Glaze an opening of 740 x 440 mm at the back of a machine, so that people can see in but can't reach moving parts. The frame has a slot on all four sides, 8.2 mm wide and 12.2 mm deep, and is closed round the glazing during assembly. Rubber strips along the uprights take up the slot's spare width; they suit a sheet 5 mm thick. Screw heads sit in the corners of the slots and need 5 mm. The hall varies between 15 and 35 °C. A shove of 100 N on the middle must not free an edge or leave splinters. Forty are needed each year.

Polycarbonate 5 mm thick doesn't splinter, and the strips suit it. It is routed from sheet to 761 x 462.7 mm, with all four corners cut off by 5 mm to clear the screw heads.

The pane stands on the floor of the lower slot. At the sides and the top it reaches 10.5 mm into the slot and leaves 1.7 mm free. Over 20 K it outgrows the aluminium frame by 761 x 42e-6 x 20 = 0.6 mm, so it can't jam.

A 100 N shove bows it by roughly 0.175 x 100 x 440²/(2,350 x 5³) = 11.5 mm. Over the 440 mm height this draws the edges in by 8 x 11.5²/(3 x 440) = 0.8 mm in all, and they stay deep in their slots. The pane needs no holes, which would be places for cracks to start.

The part in CadQuery (millimetres):

```python
"""Rear pane."""

import cadquery as cq

WIDTH = 1600
P = 40
SLOT_DEPTH = 12.2
SPAN = WIDTH - 2 * P
Z_SILL = 1030
Z_HOOD = 1510
BAY_H = Z_HOOD - Z_SILL - P
REAR_BAY = (SPAN - P) / 2
GLASS = 5
GLASS_BITE = 10.5
bay = REAR_BAY

result = (
    cq.Workplane("XY", origin=(0, -BAY_H / 2 - SLOT_DEPTH, 0))
    .box(
        bay + 2 * GLASS_BITE,
        SLOT_DEPTH + BAY_H + GLASS_BITE,
        GLASS,
        centered=(True, False, False),
    )
    .edges("|Z")
    .chamfer(5)
)
```
